This grooved roller, with a mate parallel to it at 16.25 mm, slits dough sheets up to 2 mm thick into noodles about 6.5 mm wide. Positions are from the middle. The mate is 17.5 mm in diameter, with 6.4 mm lands and 6.6 mm grooves at 13 mm pitch; its grooves are centred from -61.75 to 68.25 mm. Comb fingers reach into this roller's grooves to a radius of 5.35 mm.

Bushes, with bores of 8 mm on the left and 13 mm on the right, lie from 74.1 to 77.3 mm. Outside the left one goes a gear 8 mm wide with a 7 mm bore. On the right a crank plugs in: an 8 mm rod entering 20 mm, with a cross pin 2.5 mm thick and 12 mm long centred 4.75 mm inside the mouth. The cover's face is at 89.8 mm. Torque is 3.5 N m. 100,000 a year.

It shears only dough, so soft S235 will do, turned from bar and chromed.

At 17.5 mm the lands enter the mate's grooves by 1.25 mm, and 2.25 mm remains for the sheet above each groove floor. Eleven 6.6 mm grooves, centred from -68.25 to 61.75 mm, face the mate's lands with 0.1 mm a side. Their 10.5 mm floor clears the comb by 0.1 mm. If the mate jams, the full torque runs on to the gear, and shear at the knurl, the thinnest section, is at most 16 x 3500 / (π x 7.05³) = 51 MPa.

The lands must not rub, so a 14.5 mm collar and the gear hold the roller at the left bush with 0.08 mm of end play. The right end floats.

Journals of 7.85 and 12.85 mm run in the bushes, and a 7.05 mm knurl takes the gear. The right journal holds the 8.2 mm socket, 21 mm deep, with a slot 3 mm wide and 6 mm deep for the pin. The socket ends 3 mm short of the last groove.

The part in FreeCAD (millimetres):

```python
"""Wide drive cutter."""

import FreeCAD as App
import Part
from FreeCAD import Vector

HALF = 75
NECK_D = 14.85
BUSH_BORE = 15
BUSH_L = 2
BUSH_FLANGE_T = 1.2
BUSH_PLAY = BUSH_BORE - NECK_D
SOCKET_D = 8.2
SOCKET_SLOT = 3
SLOT_DEPTH = 6
CRANK_TIP = 20
CUT_HALF = HALF + 0.3
CUT_GEAR_W = 8
KNURL_D = 7.05
CUT_D, CORE_D, COLLAR_D, CUT_SOCKET_X, STUB_X = 17.5, 10.5, 14.5, 89, 79
CUTTER_BUSH, SOCKET_BUSH = (8, 11, 13, 0.22), (13, 16, 18, 0.3)  # bore, outside, flange, barb; the flanges leave 0.75 between them for the gates' stubs
END_PLAY = 0.08  # collar and gear hold each cutter at its left bush, closer than the lands clear each other
CUT_GEAR_X, LEFT_COLLAR = CUT_HALF + BUSH_L + END_PLAY / 2, CUT_HALF - BUSH_FLANGE_T - END_PLAY / 2
RIGHT_COLLAR = LEFT_COLLAR - 0.4
PAIRS = {"wide": (-19.5, 6.4, 6.6, 11, 6.2), "narrow": (19.5, 1.8, 2, 38, 1.5)}  # nip's y, land, groove, count, comb finger


def ring(outer, bore, length):
    return Part.makeCylinder(outer / 2, length).cut(Part.makeCylinder(bore / 2, length))


def grooves(pair, driver):
    """The middles of a cutter's grooves; those of its mate lie half a pitch along."""
    _, land, groove, count, _ = PAIRS[pair]
    return [(i - count / 2 + (0.25 if driver else 0.75)) * (land + groove) for i in range(count)]


pair = "wide"
driver = True

_, land, groove, count, _ = PAIRS[pair]
left_journal, right_journal = CUTTER_BUSH[0] - BUSH_PLAY, (SOCKET_BUSH if driver else CUTTER_BUSH)[0] - BUSH_PLAY
steps = [(KNURL_D, -CUT_GEAR_X - CUT_GEAR_W, -CUT_GEAR_X), (left_journal, -CUT_GEAR_X, -LEFT_COLLAR), (COLLAR_D, -LEFT_COLLAR, RIGHT_COLLAR),
         (right_journal, RIGHT_COLLAR, CUT_SOCKET_X if driver else STUB_X)]
length = count * (land + groove) - (groove - land)
cutter = Part.makeCylinder(CUT_D / 2, length, Vector(0, 0, -length / 2))
for diameter, start, end in steps:
    cutter = cutter.fuse(Part.makeCylinder(diameter / 2, end - start, Vector(0, 0, start)))
for z in grooves(pair, driver):
    cutter = cutter.cut(ring(CUT_D + 1, CORE_D, groove).translated(Vector(0, 0, z - groove / 2)))
cutter = cutter.removeSplitter()
ends = (steps[0][1], steps[-1][2])
rims = [e for e in cutter.Edges if any(abs(e.CenterOfMass.z - z) < 1e-4 for z in ends)]
cutter = cutter.makeChamfer(0.4, rims)
if driver:
    # crank socket
    depth = CRANK_TIP + 1
    cutter = cutter.cut(Part.makeCylinder(SOCKET_D / 2, depth, Vector(0, 0, CUT_SOCKET_X - depth)))
    cutter = cutter.cut(Part.makeBox(CUT_D, SOCKET_SLOT, 2 * SLOT_DEPTH,
                                     Vector(-CUT_D / 2, -SOCKET_SLOT / 2, CUT_SOCKET_X - SLOT_DEPTH)))

result = cutter
Part.show(result)
```
